A rope grab's carabiner lever should fall back by itself after it has been lifted 46 degrees, yet lifting should take no more than about 1 N at the ring, 19 mm from the pivot. The spring has the space round the lever's 8.6 mm pivot sleeve: 12 mm across and 3.2 mm high above the plate's floor, with a slot in the lever for a short leg heading 305 degrees. Its fixed end goes into a 1 mm hole in the plate at 20.6,10.5 mm from the pivot, just beyond the ring's sweep. The parts are wet and gritty in use; 10,000 a year.

A flat space round a pivot suits a torsion spring. I coil it from 0.6 mm stainless 301 spring wire. Fitted, as drawn, it has a mean diameter of 9.8 mm and about 3.3 turns, so that the coil is 2.7 mm high. Free, it must be coiled 35 degrees more open than drawn: to a mean diameter of 10.1 mm and 3.2 turns, with the short leg heading 270 degrees while the long one heads 18. Coiled to the drawn shape, it would have no preload, as the plate's hole and the lever's slot hold its legs just as drawn. Coiled with its legs 35 degrees more open but still to 9.8 mm, its inside would close to 8.56 mm at full lift and bind on the sleeve.

Fitted with 35 degrees of preload, it gives roughly 7 Nmm at rest and 15 Nmm with the lever lifted. At the ring that is 15 / 19 = 0.8 N. Lifting winds the coil tighter, and its inside shrinks from 9.2 to about 8.8 mm, still clear of the 8.6 mm sleeve.

The short leg is 7 mm long and turned up 2 mm at its end, to push on the lever. The long leg runs 19 mm out, bends by 19 degrees for its last 4 mm, and is turned down 5 mm to stand in the plate's hole. That hook holds the end without any further part.

The part in CadQuery (millimetres):

```python
"""Lever spring, drawn as fitted at rest, with its preload wound in.

The origin is on the pivot's axis, at the middle of the bottom wire, 0.4 mm above the plate's floor.
"""

from math import cos, radians, sin
import cadquery as cq


def polar(r, angle, about=(0, 0)):
    return about[0] + r * cos(radians(angle)), about[1] + r * sin(radians(angle))


LEVER_SPRING = dict(wire=0.6, r=4.9, turns=3, hand=1, preload=35, lower=(305, 7, 2), upper=(18, 19, -5),
                    toe=(-19, 4))
COIL_GAP = 0.05
WIRE_BEND_R = 1


def coil(spring):
    """Degrees and pitch of a spring's coil, and the height of its upper leg over the lower."""
    angle = 360 * spring["turns"] + spring["hand"] * (spring["lower"][0] - 180 - spring["upper"][0]) % 360
    pitch = spring["wire"] + COIL_GAP
    return angle, pitch, pitch * angle / 360


def along_leg(spring, side, length, aside=0):
    """A point in plan on a spring's "lower" or "upper" leg, moved outward by aside."""
    heading = spring[side][0]
    return polar(length, heading, polar(spring["r"] + aside, heading + spring["hand"] * (90 if side == "upper" else -90)))


def leg(spring, side):
    """The corners of a leg, from the coil to its end."""
    heading, length, end = spring[side]
    plan = [along_leg(spring, side, 0), along_leg(spring, side, length)]
    if side == "upper" and "toe" in spring:
        plan.append(polar(spring["toe"][1], heading + spring["toe"][0], plan[-1]))
    z = coil(spring)[2] if side == "upper" else 0
    return [cq.Vector(*p, z) for p in plan] + ([cq.Vector(*plan[-1], z + end)] if end else [])


spring = LEVER_SPRING

_, pitch, height = coil(spring)
lower = leg(spring, "lower")
lower_wire = cq.Wire.makePolygon(lower[::-1]).fillet(WIRE_BEND_R)
upper_wire = cq.Wire.makePolygon(leg(spring, "upper")).fillet(WIRE_BEND_R)
helix = cq.Wire.makeHelix(pitch, height, spring["r"], lefthand=spring["hand"] > 0).rotate(
    cq.Vector(0, 0, 0), cq.Vector(0, 0, 1), spring["lower"][0] - 90 * spring["hand"]
)
path = cq.Wire.assembleEdges(lower_wire.Edges() + helix.Edges() + upper_wire.Edges())

result = (
    cq.Workplane(cq.Plane(origin=lower[-1], normal=lower[-2] - lower[-1]))
    .circle(spring["wire"] / 2)
    .sweep(path, transition="transformed")
)
```
